- Distance ring on the 20 mm axles and drive shafts of a tracked field robot.
- Datum: the middle plane of a 12 mm support plate, whose face is at 6 mm. The next part out starts at 11 mm.
- On an axle, the ring stands between the plate and a bearing's inner ring. On a drive shaft, it stands between a bearing's inner ring and a sprocket hub.
- The inner rings are 27 mm across. The seal and outer ring beyond them must not be touched.
- An end screw clamps the whole stack with about 10 kN.
- Splashed with mud and water.
- Needed: 40 a year.

The gap from 6 to 11 mm sets the length at 5 mm. What remains to choose is the ring's wall.

An outside diameter of 26 mm stays 0.5 mm inside the 27 mm inner ring all round, so the collar cannot rub on the seal. The bore is 20.2 mm and slides over the shaft without locating on it. With 0.5 mm edge breaks, the end face runs from 20.2 to 25 mm, about 170 mm². At 10 kN that is 59 MPa, so the ring will not settle and loosen the stack.

It is turned from free-cutting bar, drilled, parted off and faced. Facing matters most, because ends out of parallel would tilt the bearing ring. Zinc plating is enough against mud.

The model, in FreeCAD:

```python
"""Axle collar. z = 0 is its end nearest the plate, 6 mm from the plate's middle plane; z points away from the plate."""

import FreeCAD as App
import Part
from FreeCAD import Vector

LEAD_IN = 0.5
WHEEL_OUT = 11
PLATE_T = 12
AXLE_D = 20
SPACER_D = 26


def section(points):
    """The half section (r, z) of a round piece, ready to revolve about Z."""
    corners = [Vector(r, 0, z) for r, z in points]
    return Part.Face(Part.makePolygon(corners + corners[:1]))


def sleeve(outside, bore, length, edge=LEAD_IN):
    """Half section of a plain sleeve with broken outer edges."""
    return [(bore / 2, 0), (outside / 2 - edge, 0), (outside / 2, edge), (outside / 2, length - edge), (outside / 2 - edge, length), (bore / 2, length)]


AXLE_COLLAR = sleeve(SPACER_D, AXLE_D + 0.2, WHEEL_OUT - PLATE_T / 2)

result = section(AXLE_COLLAR).revolve(Vector(0, 0, 0), Vector(0, 0, 1), 360)
Part.show(result)
```
